Thermal blanket for the first stretch of a spacecraft boom's inner tube. Measure x from the face of a harness clamp; the blanket ends at a saddle's pad at x = 214 mm.

It rests on three 34 mm diameters: the clamp's sleeve up to x = 8, a ring 8 mm wide at x = 95, and the saddle's sleeve from x = 198.

- The harness is tied on top of it, over the ring.
- Slots 10 mm wide open on the left and right of the saddle's sleeve from x = 208. An 8 mm tie rod swings out through them and must not touch cloth.
- Folded, the next tube, with a like blanket, lies 56 mm away, axis to axis.
- Sun and shade in orbit, down to -60 °C.
- Two a year.

The rod's way out is the only thing that stops this being a plain tube of cloth. I cut a notch into the saddle end on the left and another on the right, each 7 mm long. That is 1 mm more than the part of the slot that the blanket would cover. Each notch spans 34°, about 10 mm at the bore, so it matches the slot and widens outward.

The quilted fabric is 4 mm thick on a 34 mm bore. That makes 42 mm outside and leaves 14 mm to the next wrapped tube when the boom is folded.

It is cut flat, 214 mm long, rolled round the tube and taped along one seam. The seam is a quarter turn from both notches, so it can lie underneath, away from the harness. Only the tape that ties the harness crosses it, since that runs right round the blanket. The edges stop about 0.6 mm apart rather than overlapping, so there is no double thickness.

The model, in build123d:

```python
"""Root sleeve, along x from the harness clamp's face.

The seam is toward +y, which points down on the boom; the notches, toward +z and -z, are then left and right.
"""

from math import cos, radians, sin
from build123d import *

LINK_1, LINK_2 = 1080, 1020       # pivot to pivot
INNER_PROBE, PROBE_GAP = 100, 900  # from the third pivot; from probe to probe
TIP_PROBE = INNER_PROBE + PROBE_GAP
HOLD_DOWNS = (345, 840)           # from the root pivot, along the folded boom
SADDLES = (HOLD_DOWNS, tuple(LINK_1 - s for s in HOLD_DOWNS[::-1]), tuple(s - LINK_1 + LINK_2 for s in HOLD_DOWNS))
BARREL_D = 34
CAM_R = 20
NOSE_X = 12
FORK_SHOULDER = -29
LATCH_FACE_X = -16
ARM_Y = -8
BROW = 50
DOWEL_WAY = Vector(cos(radians(BROW)), sin(radians(BROW)))
ARM_X = (CAM_R - ARM_Y * DOWEL_WAY.Y) / DOWEL_WAY.X
PAD_T = 12
ROD_PAD_T = 24
SLOT_ENDS = (-12, 28)
BRACKET_SIZE = 72
PROBE_D = 64
PROBE_H = 53
BASE_T = 7
INSULATOR_T = 2
BOARD_T = 1.6
SPACER_T = 2
BOARD_Z = BASE_T + SPACER_T
BOARD_TOP = BOARD_Z + BOARD_T
PLUG_H = 3.4
PLUG_Z = BOARD_TOP + PLUG_H / 2
COLLAR_AT = 120
COLLAR_W = 10
WRAP_T, CUFF_T, SEAM = 4, 5, 2    # blanket, blanket over the hinges, open seam in degrees
BOX_HALF = BRACKET_SIZE / 2 + WRAP_T
OUTER_COLLAR = (INNER_PROBE + BOX_HALF + SADDLES[2][0] - ROD_PAD_T / 2) / 2
CUT = Mode.SUBTRACT
SHORT, LONG = -SLOT_ENDS[0] - PAD_T / 2 + 1, SLOT_ENDS[1] - PAD_T / 2 + 1
CUFF_END, WINDOW = COLLAR_AT - COLLAR_W / 2, 73
SLEEVE_FROM = COLLAR_AT + COLLAR_W / 2


def slot_notches(x0, x1):
    return [(x0, x1, angle - 17, angle + 17) for angle in (90, 270)]


def hinge_window(x0, x1):
    return [(x0, x1, 0, WINDOW), (x0, x1, 360 - WINDOW, 360)]


def sleeve(length, first=0, last=0):
    return dict(x=(0, length), bore=BARREL_D, t=WRAP_T, cuts=slot_notches(0, first) * bool(first) + slot_notches(length - last, length) * bool(last))


LATCH_AND_WIRE = [(LATCH_FACE_X, NOSE_X, 152, 208), (-12, NOSE_X, 93, 130), (-12, NOSE_X, 230, 267)]
ROLLED = {
    "Fork cuff": dict(x=(-CUFF_END, NOSE_X), bore=BARREL_D, t=CUFF_T, cuts=hinge_window(FORK_SHOULDER - 2, NOSE_X) + LATCH_AND_WIRE),
    "Root cuff": dict(x=(FORK_SHOULDER + 7, NOSE_X), bore=BARREL_D, t=CUFF_T, cuts=hinge_window(FORK_SHOULDER + 7, NOSE_X) + LATCH_AND_WIRE),
    "Tongue cuff": dict(x=(NOSE_X + 3, CUFF_END), bore=BARREL_D, t=CUFF_T, cuts=hinge_window(NOSE_X + 3, ARM_X + 2)),
    "Short cuff": dict(x=(NOSE_X + 3, INNER_PROBE - BOX_HALF), bore=BARREL_D, t=CUFF_T, cuts=hinge_window(NOSE_X + 3, ARM_X + 2)),
    "Root sleeve": sleeve(SADDLES[0][0] - PAD_T / 2 - SLEEVE_FROM, last=SHORT),
    "Long sleeve": sleeve(SADDLES[0][1] - SADDLES[0][0] - PAD_T, LONG, SHORT),
    "Elbow sleeve": sleeve(SADDLES[1][0] - PAD_T / 2 - SLEEVE_FROM, first=LONG),
    "Middle sleeve": sleeve(LINK_2 - SLEEVE_FROM - SADDLES[1][1] - PAD_T / 2, first=SHORT),
    "Short sleeve": sleeve(OUTER_COLLAR - COLLAR_W / 2 - INNER_PROBE - BOX_HALF),
    "Outer sleeve": sleeve(SADDLES[2][1] - SADDLES[2][0] - ROD_PAD_T),
    "Tip sleeve": sleeve(TIP_PROBE - BOX_HALF - SADDLES[2][1] - ROD_PAD_T / 2),
    "Probe sleeve": dict(x=(INSULATOR_T, PROBE_H + WRAP_T), bore=PROBE_D, t=WRAP_T, cuts=[(INSULATOR_T, PLUG_Z + 7, 166, 194)]),
}
name = "Root sleeve"

(x0, x1), r, t, cuts = ROLLED[name]["x"], ROLLED[name]["bore"] / 2, ROLLED[name]["t"], ROLLED[name]["cuts"]
strip = lambda a, b, inner, outer, angle: Rot(angle, 0, 0) * Face(Wire.make_polygon([(a, inner), (b, inner), (b, outer), (a, outer)]))
with BuildPart() as blanket:
    revolve(strip(x0, x1, r, r + t, SEAM / 2), Axis.X, 360 - SEAM)
    for a, b, start, end in cuts:
        revolve(strip(a, b, r - 1, r + t + 1, start), Axis.X, end - start, mode=CUT)

result = blanket.part
```
